Keep shoes away from a caster under the bumper cover of a delivery robot. The cover ends 37 mm above the floor; it is 3 mm thick with an outside radius of 250 mm, and bulges round the caster with a radius of 76 mm about a point 184 mm from the drum's axis. Outside, a hollow radius of 6 mm blends the bulge into the drum. The caster pivots 194 mm from that axis and sweeps a radius of 60 mm. To each side, from 15 degrees off the bulge's middle, a black rubber edge runs round the base from 16 to 36 mm high, and the new part should carry on its line. It moves with the cover by up to 2.5 mm, and a shoe may push it with about 75 N. Two hundred are needed a year.

What hangs below the cover has to follow its bulge, so I make a curved wall 2.5 mm thick that goes down to 16 mm, level with the rubber edges. Its inside lies 257 mm from the drum's axis at the bulge's middle. The caster reaches 254 mm, so 2.9 mm is left, just over the 2.5 mm of travel.

The wall covers 28 degrees, one degree short of the rubber at each end. Two tabs, 3 mm thick, rise 20 mm behind the cover and give the adhesive area to hold against a shoe. They sit near the ends, about 5 mm outside the caster's sweep; behind the middle of the bulge they would be in its way.

Curved wall and tabs in one piece would need a mould, which 200 a year of so small a part doesn't justify. It is printed in PA12, which is tough enough for kicks. The top edge stops 0.15 mm below the cover to leave a bond line.

The model, in build123d:

```python
"""Caster skirt. Hangs under a blister, which lies on +x."""

import math
from build123d import *

DRUM_R = 250
SHELL_T = 3
INNER_R = DRUM_R - SHELL_T
SHELL_Z = 37
BLISTER_AT = 184
BLISTER_R0 = 76
BLISTER_BLEND = 6
TRIM_Z0 = 16
SKIRT_ANGLE, SKIRT_T, SKIRT_TOP = 28, 2.5, SHELL_Z - 0.15  # the dark edge runs on under each blister, a bond line below the shell
SKIRT_TAB_ANGLE, SKIRT_TAB_Z = 3, (27, 57)  # two tabs are bonded inside the shell, beside the caster's swing
SIDES = (-1, 1)


def polar(r, angle):
    return r * math.cos(math.radians(angle)), r * math.sin(math.radians(angle))


def turned(profile, degrees=360, edge=0):
    """A body about z from its (r, z) outline, centred on +x if it is a sector."""
    with BuildPart() as body:
        with BuildSketch(Plane((0, 0, 0), x_dir=(*polar(1, -degrees / 2), 0), z_dir=(*polar(1, -degrees / 2 - 90), 0))) as section:
            Polygon(*profile, align=None)
            if edge:
                fillet(section.vertices().group_by(Axis.X)[-1], edge)
        revolve(axis=Axis.Z, revolution_arc=degrees)
    return body.part


def blister_outline(inset):
    """The drum's lower edge with one blister, on +x."""
    with BuildSketch() as outline:
        Circle(DRUM_R - inset)
        with Locations((BLISTER_AT, 0)):
            Circle(BLISTER_R0 - inset)
        fillet(outline.vertices().filter_by(lambda v: abs(v.Y) > 1), BLISTER_BLEND + inset)
    return outline.sketch


(low, high), seat = SKIRT_TAB_Z, INNER_R - 0.02
tab = turned([(INNER_R - SHELL_T, low), (INNER_R + 1, low), (INNER_R + 1, SKIRT_TOP), (seat, SKIRT_TOP), (seat, high), (INNER_R - SHELL_T, high)], SKIRT_TAB_ANGLE)
with BuildPart() as skirt:
    with BuildSketch(Plane.XY.offset(TRIM_Z0)):
        add(blister_outline(SHELL_T - SKIRT_T))
        add(blister_outline(SHELL_T), mode=Mode.SUBTRACT)
        Polygon((0, 0), *[polar(2 * DRUM_R, j * SKIRT_ANGLE / 2) for j in SIDES], align=None, mode=Mode.INTERSECT)
    extrude(amount=SKIRT_TOP - TRIM_Z0, dir=(0, 0, 1))
    with Locations(*[Rot(0, 0, j * (SKIRT_ANGLE - SKIRT_TAB_ANGLE) / 2) for j in SIDES]):
        add(tab)

result = skirt.part
```
